- Holds the left pivot of a robot's swinging ball catcher, and stops its swing.
- Datum: the pivot axis, and the inner face of the arm that turns on it. The arm is 5.8 mm thick and turns on a 5 mm dowel from its outer side. Its flat upright back is 5.5 mm behind the axis.
- The arm must stop hard after 8° backward. The ball strikes 23 mm above the axis; this side's share is 220 N.
- A foam pad, 10 mm long, 13 high and 6 wide, works behind the arm, 15.5 mm above the axis, squeezed by 1 mm at rest.
- The base is 6 mm below the axis and can be drilled for screws from below. A 3 mm dowel stands 4 mm out of it, 29.5 mm behind the axis. The unit must leave forward.
- Another part stands 0.3 mm inboard of the arm. The upright edge of a third, fixed to the base, stands 5.8 mm outside the arm, 8.4 mm behind the axis. Outside the arm two gears swing with it: 19 mm across, 5.8 mm ahead of and 34.7 mm above the axis; and 16 mm across, 15 ahead and 21 above.
- 16 a year.

Two jobs give two layers, milled from one piece of 6061. A 5 mm cheek outside the arm holds the pivot dowel in a 4.98 mm press hole, 0.2 mm clear of the arm and 0.6 mm clear of the fixed edge outside. A wall 6.2 mm thick stands behind the arm.

The wall's face is 14.5 mm behind the axis, which squeezes the pad to 9 mm. Above the pad a nose reaches forward, 24 to 29 mm above the axis. Its face is cut at 8°, so the arm's back lands flat on it. Because it stands higher than the ball's blow, most of the force goes into the nose and little into the pivot.

The foot's rear end butts against the base dowel, which takes the rearward push and still lets the unit slide out forward. The blow tips the bracket about that end. The front M3 screw, 21 mm ahead, then holds at most 220 x 32.5 / 21 = 340 N, which a 7.5 mm thread carries.

The cheek slopes down toward the front and so stays clear of both gears.

The part in OpenSCAD (millimetres):

```openscad
/*
Left swing bracket.

Origin on the pivot's axis, on the wall's inner face, 0.2 mm inboard of the arm's inner face.
x points to the rear and y up, and the bracket lies toward -z.
The constants are the robot's own: x out from its middle, y to the rear, z up from the floor.
*/

$fn = 96;
eps = 0.01;

PITCH = 0.5;  // of the M3 thread
LEAD_IN = 0.3;
PIN_PRESS = 0.02;
BASE_Z = 3;
BASE_T = 4;
BASE_TOP = BASE_Z + BASE_T;
ARM_X = 36.5;
ARM_T = 5.8;
ARM_OUT = ARM_X + ARM_T;
SWING_AT = [-50, 13];  // the pivot's [y, z]
SWING = 8;  // the arm's swing in degrees
ARM_BACK = -44.5;
PIVOT_D = 5;
FOOT_TAP = 7.5;
BRACKET_X = 36.3;
CHEEK_X = ARM_OUT + 0.2;
CHEEK_T = 5;
BRACKET_Y0 = -56;
BRACKET_Y1 = -22;
BRACKET_KNEE = 18;
BRACKET_HEEL = 12;
BRACKET_PEAK = -33;
STOP_Z = 37;
BRACKET_TOP = 42;  // the nose stands above the ball's blow, so that most of a hard shot goes into it and little into the pivot
BRACKET_SCREWS = [[45, -43], [42, -28]];
DAMPER_L = 10;
DAMPER_SQUEEZE = 1;
DAMPER_SEAT = ARM_BACK + DAMPER_L - DAMPER_SQUEEZE;
BRACKET_STEP = CHEEK_X - BRACKET_X;

function about(origin, points) = [
    for (p = points)
        len(p) > 2 ? [p[0] - origin[0], p[1] - origin[1], p[2]]
                   : [p[0] - origin[0], p[1] - origin[1]]
];

// [y, z] on an arm's back at full swing.
function on_stop(z) = [
    SWING_AT[0] + ((ARM_BACK - SWING_AT[0]) + (z - SWING_AT[1]) * sin(SWING)) / cos(SWING),
    z
];

function xy(p) = [p[0], p[1]];
function unit(v) = v / norm(v);

// The arc of radius r that rounds the corner p between its neighbours a and b.
function rounded(a, p, b, r, steps = 24) =
    let (
        u = unit(a - p),
        v = unit(b - p),
        half = acos(u * v) / 2,
        centre = p + unit(u + v) * r / sin(half),
        from = p + u * r / tan(half) - centre,
        start = atan2(from[1], from[0]),
        sweep = sign(cross(-u, v)) * (180 - 2 * half)
    )
    [for (i = [0 : steps])
        centre + r * [cos(start + sweep * i / steps), sin(start + sweep * i / steps)]];

// A polygon through [x, y] points; a third number rounds that corner.
module outline(points) {
    n = len(points);
    polygon([
        for (i = [0 : n - 1])
            let (p = points[i])
            each len(p) > 2
                ? rounded(xy(points[(i + n - 1) % n]), xy(p), xy(points[(i + 1) % n]), p[2])
                : [p]
    ]);
}

// A blind thread, with three pitches of core hole and the drill's point under it.
module tapped(d, depth) {
    core = d - PITCH;
    drilled = depth + 3 * PITCH;
    rotate_extrude()
        polygon([
            [0, -eps], [d / 2, -eps], [d / 2, depth], [core / 2, depth],
            [core / 2, drilled], [0, drilled + 0.3 * core]
        ]);
}

// A reamed through hole with its lead-in.
module seat(d, depth) {
    translate([0, 0, -eps])
        cylinder(d = d, h = depth + 2 * eps);
    translate([0, 0, -eps])
        cylinder(r1 = d / 2 + LEAD_IN + eps, r2 = d / 2, h = LEAD_IN + eps);
}

back = [
    [BRACKET_Y1, BASE_TOP],
    [BRACKET_Y1, BRACKET_HEEL],
    [BRACKET_PEAK, BRACKET_TOP],
    on_stop(BRACKET_TOP)
];
wall = concat(back, [
    on_stop(STOP_Z),
    [DAMPER_SEAT, STOP_Z, 2],
    [DAMPER_SEAT, BASE_TOP]
]);
cheek = concat(back, [
    concat(on_stop(STOP_Z - 5), [5]),
    [BRACKET_Y0, BRACKET_KNEE, 4],
    [BRACKET_Y0, BASE_TOP]
]);

module bracket() {
    difference() {
        union() {
            linear_extrude(height = BRACKET_STEP + eps)
                outline(about(SWING_AT, wall));
            translate([0, 0, BRACKET_STEP])
                linear_extrude(height = CHEEK_T)
                    outline(about(SWING_AT, cheek));
        }
        translate([0, 0, BRACKET_STEP])
            seat(PIVOT_D - PIN_PRESS, CHEEK_T);
        for (s = BRACKET_SCREWS)
            translate([s[1] - SWING_AT[0], BASE_TOP - SWING_AT[1], s[0] - BRACKET_X])
                rotate([-90, 0, 0])
                    tapped(3, FOOT_TAP);
    }
}

// the left side lies toward -z
mirror([0, 0, 1])
    bracket();
```
